The washing head of a robot that walks on wet glass needs a cover against spray over its 100 mm roller, filling the 804 mm between two end caps that will follow its section; 100 are needed a year. Measured forward from the robot's centre and up from the glass, supports 264 to either side offer M3 threads at 400 forward and 163 up, on a face that rises forward at 22°, and at 521 forward and 153 up, on one that falls at 8°; the end plates beneath reach 116 up at 380 forward, 136 at 512 and 68 at 558. From behind, the robot's nose reaches in, 380 wide at its foot, 339 forward. Its upper edge, rounded to 8, tapers from 370 wide at 339 forward and 116 up to 172 wide at 407 forward and 171 up, and the head slides past it, 8 towards the glass and 26 off it.

The cover is long, has one section throughout and must be light, so it is folded sheet: 5052-H32, which bends well and stands water, 1.2 thick and about 0.76 kg. A laser cuts the blank with all its openings, five bends of 2 mm inside radius make six flat facets, and powder coat finishes it. At the full 804 long, coat and cutting tolerance would leave it no room between the caps, so it is 803, which leaves 0.5 at each end for the caps to lap from beneath.

Two facets lie at the supports' angles, 22° and 8°, so four M3 screws through 3.4 mm holes pull flat on flat. The rear wall drops to 50 off the glass. In front the last bend turns the other way and carries a lip out to 581 forward and 92 up, past the end plates.

The nose needs a notch that stays open through the whole slide. It is 388 wide through the rear wall, which leaves over 10 each side, then steps in to 324 and narrows to 180 at its floor, 418 forward. The tightest spot is the corner of that first step, 354 forward: with the head 8 down it passes the nose's rounded edge by only about 2.

The model, in OpenSCAD:

```openscad
// Hood. The origin is the robot's centre, on the glass; forward is -Y, and Z points off the glass.

$fn = 96;
eps = 0.1;

SIDES = [1, -1];
CLEAR_3 = 3.4;
HOOD = [[-347, 50], [-347, 129], [-363, 149], [-415, 170], [-532, 153], [-547, 116], [-581, 92]];  // Y, Z
HOOD_HALF = 401.5;  // 0.5 short of the end cap, for coat and cutting tolerance
HOOD_T = 1.2;
HOOD_BEND = 2;
HOOD_NOTCH = [[0, -1, 194], [1, 3, 194], [1, 12, 162], [2, 17, 162], [2, 17, 132], [2, 54, 90], [3, 3, 90]];  // facet, distance along it, X
HOOD_SCREW_X = 264;
HOOD_SCREWS = [[2, 40], [3, 107]];  // facet, distance along it

function reversed(v) = [for (i = [len(v) - 1 : -1 : 0]) v[i]];

function heading(a, b) = atan2(b.y - a.y, b.x - a.x);

function left(h) = [-sin(h), cos(h)];

// How far the line turns to the left from one heading to the next, in degrees.
function turn(a, b) = (b - a + 540) % 360 - 180;

// The corner between two headings, moved to the left of the line.
function inset_corner(p, a, b, by) =
    p + (left(a) + left(b)) * by / (1 + left(a) * left(b));

// The line moved to its left, with an arc at each bend of a sheet t thick.
function bent_line(points, t, r, by) =
    let (last = len(points) - 1, steps = $fn / 12)
    [
        points[0] + left(heading(points[0], points[1])) * by,
        for (i = [1 : last - 1])
            let (
                a = heading(points[i - 1], points[i]),
                b = heading(points[i], points[i + 1]),
                bend = turn(a, b),
                to_centre = bend > 0 ? r + t : -r,
                centre = inset_corner(points[i], a, b, to_centre)
            )
            for (j = [0 : steps])
                centre - left(a + bend * j / steps) * (to_centre - by),
        points[last] + left(heading(points[last - 1], points[last])) * by
    ];

// The section of a bent sheet that lies to the left of the line.
module folded(points, t, r) {
    polygon(concat(bent_line(points, t, r, 0), reversed(bent_line(points, t, r, t))));
}

// The plane of a facet's outside: x runs along the section from the rear, y along X.
module hood_facet(k) {
    translate([0, HOOD[k].x, HOOD[k].y])
        rotate([90, 0, 90])
            rotate([90, 0, heading(HOOD[k], HOOD[k + 1])])
                children();
}

module hood_notch(k) {
    last = HOOD_NOTCH[len(HOOD_NOTCH) - 1][0];
    corners = [for (n = HOOD_NOTCH) if (n[0] == k) [n[1], n[2]]];
    edge = [
        [-2, corners[0].y],
        each corners,
        if (k < last) [norm(HOOD[k + 1] - HOOD[k]) + 2, corners[len(corners) - 1].y]
    ];
    linear_extrude(8, center = true)
        polygon(concat(edge, [for (p = reversed(edge)) [p.x, -p.y]]));
}

difference() {
    rotate([90, 0, 90])
        linear_extrude(2 * HOOD_HALF, center = true)
            folded(HOOD, HOOD_T, HOOD_BEND);

    for (k = [0 : HOOD_NOTCH[len(HOOD_NOTCH) - 1][0]])
        hood_facet(k)
            hood_notch(k);

    for (s = SIDES, screw = HOOD_SCREWS)
        hood_facet(screw[0])
            translate([screw[1], s * HOOD_SCREW_X, -HOOD_T - eps])
                cylinder(d = CLEAR_3, h = HOOD_T + 2 * eps);
}
```
